- Encloses a glass lifter's vacuum and electrical unit, which includes a 230 V supply.
- Datum: on the mounting tray's back, midway across and 3 mm above mid-height; x right, y up, z forward.
- Tray: 394 mm wide. Its two lips, at y = 109 and -115 mm, lean inward by 4° and take the cover's M4 screws: above at x = ±112, below at x = ±72, all at z = 14 mm. The clamps that hold the tray from behind end at z = 0; the upper ones reach y = 121 mm.
- Contents: a reservoir reaches z = 127 mm; slack loops of cable and hose reach 135 mm, but stay 15 mm clear of x = 0.
- Cable glands, 22 mm across flats, stand on the lips: above at x = 52 and 82, z = 48 mm; below at x = 104 and 130, z = 36 mm. The cover must come off with their lines in place.
- It carries a 50 mm gauge (54 mm bezel; behind the panel its case is 18 mm deep and its 10 mm stem reaches 32 mm), two 8 mm lamps, a 22 mm sounder and a 156 × 98 mm name plate.
- Indoors, splashes; 60 a year.

Sixty large hoods a year do not pay for an injection mould, and sheet metal would need many folds and welds. Vacuum forming needs one simple tool. Flame-retardant ABS suits a housing over mains parts.

The sheet is formed over a raised tool, so the inside, which has to fit the lips, is the accurate face. The four side walls have the lips' 4° of draft, which also releases the part. Outside corners of 22 mm limit the thinning of the 2.9 mm wall there.

The hood is 414 × 230 mm and 165 mm deep. At the gauge the front stands at 161 mm, so the gauge's case ends at 139 mm, in front of the slack loops, and its stem at 129 mm, between them. The front is broken by a ridge and slopes back at its sides, so it is stiffer than a flat panel.

Above the ridge the front is flat for 53 mm, between the ridge's rounding and that of the top edge. The gauge's hole is in the middle of this flat, 29.5 mm up from the ridge. There the 54 mm bezel seats: it passes the flat by 0.4 mm above and below, where the front falls away by less than 0.01 mm. With the hole 7.5 mm higher, the bezel would run 8 mm on to the rounded top edge and stand up to 1.5 mm off it, and splashes would get in above mains parts.

Two notches, open to the rim, pass round the glands with 14 mm from each gland's centre to the edge. With four screws out, the cover lifts straight off. Holes are drilled in a jig; notches are routed.

The part in CadQuery (millimetres):

```python
"""Cover."""

import math
import cadquery as cq

SIDES = (-1, 1)
CLEAR = {3: 3.4, 4: 4.5, 5: 5.5, 6: 6.6, 8: 9, 10: 11}
COVER_HALF, COVER_TOP, COVER_BOTTOM, COVER_DRAFT = 207, 112, -118, 4
COVER_SIDE, COVER_FLAT, COVER_DEEP, COVER_APEX = 102, 84, 165, 28
COVER_CHIN, COVER_BROW, COVER_R, COVER_WALL = 7, 8, 22, 2.9  # the front leans back by these angles below and above its apex
GAUGE_D, GAUGE_UP, LAMP_AT, LAMP_D = 50, 29.5, (52, 15), 8  # the gauge's bezel takes up the flat between ridge and top edge
FRAME_DOWN = -72
FRAME_SCREW = (60, 43)
SOUNDER_AT, SOUNDER_D = (54, 47), 22
GLAND_ROWS = {"top": ((52, 82), 48), "bottom": ((104, 130), 36)}
GLAND_ROOM = 14
COVER_SCREWS, COVER_SCREW_IN = {"top": 112, "bottom": 72}, 14


def corners(x, y):
    return [(i * x, j * y) for i in SIDES for j in SIDES]


def wall_of(name, u, v):
    """A place on the cover's outside with z outward. On the front, v runs up from the apex; on the other walls, forward from the rim."""
    root = {
        "brow": cq.Location((0, COVER_APEX, COVER_DEEP), (-COVER_BROW, 0, 0)),
        "chin": cq.Location((0, COVER_APEX, COVER_DEEP), (COVER_CHIN, 0, 0)),
        "top": cq.Location((0, COVER_TOP, 0), (COVER_DRAFT - 90, 0, 0)),
        "bottom": cq.Location((0, COVER_BOTTOM, 0), (90 - COVER_DRAFT, 0, 0)),
        "left": cq.Location((-COVER_HALF, 0, 0), (0, COVER_DRAFT - 90, 0)) * cq.Location((0, 0, 0), (0, 0, 90)),
    }[name]
    return root * cq.Location((u, -v if name in ("top", "left") else v, 0))


def cover_screws():
    return [wall_of(wall, side * x, COVER_SCREW_IN) for wall, x in COVER_SCREWS.items() for side in SIDES]


def frame_screws():
    return [wall_of("chin", x, FRAME_DOWN + y) for x, y in corners(*FRAME_SCREW)]


def lamp_seats():
    return [wall_of("brow", side * LAMP_AT[0], LAMP_AT[1]) for side in SIDES]


def gland_notch(wall, side):
    """A cutter from behind the rim round a wall's glands, out through that wall."""
    (x0, x1), forward = GLAND_ROWS[wall]
    width, height = x1 - x0 + 2 * GLAND_ROOM, forward + 3 * GLAND_ROOM
    return (
        cq.Workplane("XZ")
        .center((x0 + x1) / 2, forward + GLAND_ROOM - height / 2)
        .rect(width, height)
        .extrude(-side * 150)
        .edges("|Y")
        .fillet(GLAND_ROOM - 2)
    )


def cover_body(wall=0.0):
    """The solid hood; with a wall, the room under it, over which it is formed."""
    draft, chin, brow = (math.tan(math.radians(a)) for a in (COVER_DRAFT, COVER_CHIN, COVER_BROW))
    back = -3 * COVER_R
    low = (COVER_DEEP - chin * (COVER_APEX - COVER_BOTTOM)) / (1 - chin * draft)
    high = (COVER_DEEP - brow * (COVER_TOP - COVER_APEX)) / (1 - brow * draft)
    half = [
        (COVER_HALF - draft * back, back),
        (COVER_HALF - draft * COVER_SIDE, COVER_SIDE),
        (COVER_FLAT - 16, COVER_DEEP + 10),
    ]
    profile = [
        (COVER_BOTTOM + draft * back, back),
        (COVER_TOP - draft * back, back),
        (COVER_TOP - draft * high, high),
        (COVER_APEX, COVER_DEEP),
        (COVER_BOTTOM + draft * low, low),
    ]
    across = (
        cq.Workplane("XZ")
        .polyline(half + [(-x, z) for x, z in reversed(half)])
        .close()
        .offset2D(-COVER_R, "intersection")
        .extrude(200, both=True)
    )
    along = (
        cq.Workplane("YZ")
        .polyline(profile)
        .close()
        .offset2D(-COVER_R, "intersection")
        .extrude(300, both=True)
    )
    core = across.intersect(along).solids().val()
    # the outer skin of a shell grown round the core has all its edges rounded
    grown = core.shell([], COVER_R - wall, kind="arc")
    outside = max(grown.Shells(), key=lambda s: s.Area())
    return cq.Workplane(obj=cq.Solid.makeSolid(outside))


def cover_holes():
    return [
        (GAUGE_D, [wall_of("brow", 0, GAUGE_UP)]),
        (LAMP_D, lamp_seats()),
        (SOUNDER_D, [wall_of("left", *SOUNDER_AT)]),
        (CLEAR[4], cover_screws() + frame_screws()),
    ]


skin, room = cover_body(), cover_body(COVER_WALL)
behind = cq.Workplane("XY", origin=(0, 0, 0.5)).rect(600, 400).extrude(-150)
part = skin.cut(room).cut(behind)  # the rim clears the clamps
for wall, side in zip(GLAND_ROWS, (1, -1)):  # the cover comes off with all supply lines in place
    part = part.cut(gland_notch(wall, side))
for d, seats in cover_holes():
    for seat in seats:
        part = part.cut(cq.Workplane(cq.Plane(seat)).circle(d / 2).extrude(7, both=True))

result = part
```
